Each replaceable gripping pin of a core gripper needs a holder that can be set 6 mm up or down a steel arm and then locked from the front. The arm is 20 mm square, with an upright slot 9 mm wide and 21 mm long running through it from front to back; measured from the arm's middle, the pin's 31 mm base must lie 13 mm toward the core, and the pin has an M12 thread 19 mm deep. A core can put 196 N across the pin's tip, 29 mm beyond its base. The yearly need is 160, for use in sand dust.

A slotted round collar clamps anywhere within the 6 mm up or down that the arm's slot leaves its screw, and needs no weld. I turn it from C45, 32 mm across, with an M12 stub in one piece, then mill a 20.1 mm slot. The slot's floor rests on the arm's inner face and keeps the pin square.

An M8 screw passes through the front cheek and the arm into the rear cheek. That cheek holds under 6 mm of thread, hence C45 rather than mild steel. At 15 N m the screw pulls with about 9 kN; even if half goes into bending the cheeks, friction far exceeds 196 N. A spot face 2 mm deep seats its head.

The stub is 16 mm long, with a 9.4 mm relief at its root so that the pin bears on the collar's face. There 196 N × 29 mm gives 70 MPa, even without help from that face.

The model, in build123d:

```python
"""Pin seat. A slotted clamp collar that straddles the arm from inside. The origin lies on the arm's middle, z toward the core."""

from build123d import *

LEAD_IN = 0.5
PIN_EDGE = 1
ARM_W = 20
SEAT_D, SEAT_EDGE = 32, 2
SEAT_BACK, SEAT_FACE = 12, 13  # its ends, from the arm's middle
SEAT_SLOT = ARM_W + 0.1  # set on a master core, then its screw draws both cheeks onto the bare arm with 15 N m
SEAT_SPOT_D = 14
SEAT_SPOT_L = 2
STUB_D = 12
SEAT_STUB_L = 16
RELIEF_D = 9.4
RELIEF_L = 3.5
M8_CLEAR = 9
TOP = (Align.CENTER, Align.CENTER, Align.MAX)


def round_bar(d, start, end, plane=Plane.XY, at=(0, 0), mode=Mode.ADD):
    """Adds a cylinder along the plane's normal to the part being built."""
    with BuildSketch(plane.offset(start)) as section:
        with Locations(at):
            Circle(d / 2)
    extrude(section.sketch, amount=end - start, dir=plane.z_dir, mode=mode)


def bore(d, start, end, plane=Plane.XY, at=(0, 0)):
    round_bar(d, start, end, plane, at, Mode.SUBTRACT)


def turned(*points, plane=Plane.XY, mode=Mode.ADD):
    """Revolves an outline of (diameter, length) about the plane's normal."""
    with BuildSketch(Plane(plane.origin, plane.x_dir, -plane.y_dir)) as outline:
        with BuildLine():
            Polyline(*[(d / 2, z) for d, z in points], close=True)
        make_face()
    revolve(outline.sketch, Axis(plane.origin, plane.z_dir), mode=mode)


def groove(outside, root, start, end):
    turned((root, start), (outside, start), (outside, end), (root, end), mode=Mode.SUBTRACT)


def rims(part, z, d):
    """The round edges of that diameter at that height."""
    return [e for e in part.edges().filter_by(GeomType.CIRCLE) if abs(e.arc_center.Z - z) < 1e-4 and abs(2 * e.radius - d) < 1e-4]


tip = SEAT_FACE + SEAT_STUB_L
with BuildPart() as seat:
    round_bar(SEAT_D, -SEAT_BACK, SEAT_FACE)
    round_bar(STUB_D, SEAT_FACE, tip)  # M12
    chamfer(rims(seat, -SEAT_BACK, SEAT_D), SEAT_EDGE)
    chamfer(rims(seat, SEAT_FACE, SEAT_D), LEAD_IN)
    chamfer(rims(seat, tip, STUB_D), PIN_EDGE)
    groove(STUB_D + 1, RELIEF_D, SEAT_FACE, SEAT_FACE + RELIEF_L)
    bore(SEAT_SPOT_D, SEAT_D / 2 - SEAT_SPOT_L, SEAT_D / 2, Plane.XZ)
    bore(M8_CLEAR, 0, SEAT_D / 2, Plane.XZ)
    bore(8, -SEAT_D / 2, 0, Plane.XZ)  # M8 in the rear cheek
    with Locations((0, 0, ARM_W / 2)):
        Box(2 * SEAT_D, SEAT_SLOT, 2 * ARM_W, align=TOP, mode=Mode.SUBTRACT)

result = seat.part
```
